Trailers rest on this part: the turning top of a lifting saddle. It must turn endlessly on the disc below, and must not lift off it. Datum: the lower disc's top face, on the swivel axis.

The lower disc is 296 mm across and should be covered. In its middle sits a 50 mm bush, flush with the top and 20 mm long, with a hollow beneath, 60 mm wide and 50 mm deep. A thrust ball bearing, 220 x 270 mm, stands out of the lower disc to a height of 25.5 mm. Its top washer is 11.5 mm thick and 267 mm across.

Two steel ribs, 200 x 12 mm, will be welded on top, 91 mm each side of the axis. The top face may lie at most 35 mm high.

All of the weight, 123 kN, must pass through the balls. The towing force of 27 kN goes into the bush. It works outdoors, and we make 60 a year.

Height is scarce, so the disc sinks round the bearing instead of sitting on it. It is 296 mm across and 16 thick, with its underside at 14 mm and its top at 30. A ring-shaped seat, 11.5 mm deep, takes the upper washer and leaves 4.5 mm of steel over it, but 3.8 mm under the two outermost grooves of the top face. Spread evenly, the load shears that ring with 123,000 / (2π x 110 x 4.5) = 40 MPa at the seat's inner edge, and with at most 123,000 / (2π x 118.4 x 3.8) = 44 MPa under the first of these grooves. A load on one rib gives more, so this is a place to watch in the proof load.

Inside the bearing there is room, so the disc is 11 mm thicker there, and still 3 mm clear of the lower disc.

A 50 mm journal in one piece with the disc takes the towing force: 27 MPa on the bush. A groove under the bush holds a snap ring against lifting off, and no screw shows on top.

S355 suits the welded ribs. At 60 a year the disc is milled from plate, with journal and seat cut in one set-up after welding. The top face has nine shallow ring grooves.

CAD program (CadQuery, mm):

```python
"""Upper disc. Its journal takes the towing force; all of the weight goes through the balls.

z = 0 is the disc's underside, 14 above the lower disc's top face.
"""

import cadquery as cq

DISC_D = 296
DISC_GAP = 14
UPPER_T = 16
GROOVE_PITCH, GROOVES, GROOVE_DEPTH = 14.8, 9, 0.7
THRUST = (220, 270, 37)
WASHER_T = (THRUST[2] - DISC_GAP) / 2
CROWN_D, CROWN_H, CROWN_FILLET, BUSH, JOURNAL_END = 190, 11, 2, (50, 55, 20), 10  # the upper disc is thicker in the middle, and stays 3 off the lower one
RING_GROOVE = (44.8, 2.8)

UPPER_RACE = (THRUST[0] - 0.15, THRUST[1] + 1)
UPPER_CHAMFER, JOURNAL_D, JOURNAL_CHAMFER, RING_TOP = 1, BUSH[0] - 0.06, 1.5, -DISC_GAP - BUSH[2]
RING_ENDS = (RING_TOP - RING_GROOVE[1], RING_TOP)
GROOVE_RADII = [GROOVE_PITCH * (k + 1) for k in range(GROOVES)]

disc = (
    cq.Workplane("XZ")
    .moveTo(0, RING_TOP - JOURNAL_END)
    .lineTo(JOURNAL_D / 2 - JOURNAL_CHAMFER, RING_TOP - JOURNAL_END)
    .lineTo(JOURNAL_D / 2, RING_TOP - JOURNAL_END + JOURNAL_CHAMFER)
    .lineTo(JOURNAL_D / 2, RING_ENDS[0])
    .lineTo(RING_GROOVE[0] / 2, RING_ENDS[0])
    .lineTo(RING_GROOVE[0] / 2, RING_ENDS[1])
    .lineTo(JOURNAL_D / 2, RING_TOP)
    .lineTo(JOURNAL_D / 2, -CROWN_H - CROWN_FILLET)
    .tangentArcPoint((JOURNAL_D / 2 + CROWN_FILLET, -CROWN_H), relative=False)
    .lineTo(CROWN_D / 2, -CROWN_H)
    .lineTo(CROWN_D / 2, -CROWN_FILLET)
    .tangentArcPoint((CROWN_D / 2 + CROWN_FILLET, 0), relative=False)
    .lineTo(DISC_D / 2 - UPPER_CHAMFER, 0)
    .lineTo(DISC_D / 2, UPPER_CHAMFER)
    .lineTo(DISC_D / 2, UPPER_T - UPPER_CHAMFER)
    .lineTo(DISC_D / 2 - UPPER_CHAMFER, UPPER_T)
    .lineTo(0, UPPER_T)
    .close()
    .revolve(360, (0, 0, 0), (0, 1, 0))
)

for r in GROOVE_RADII:
    groove = (
        cq.Workplane("XZ")
        .polyline([(r - GROOVE_DEPTH, UPPER_T), (r, UPPER_T - GROOVE_DEPTH), (r + GROOVE_DEPTH, UPPER_T)])
        .close()
        .revolve(360, (0, 0, 0), (0, 1, 0))
    )
    disc = disc.cut(groove)

race = cq.Workplane("XY").circle(UPPER_RACE[1] / 2).circle(UPPER_RACE[0] / 2).extrude(WASHER_T)

result = disc.cut(race)
```
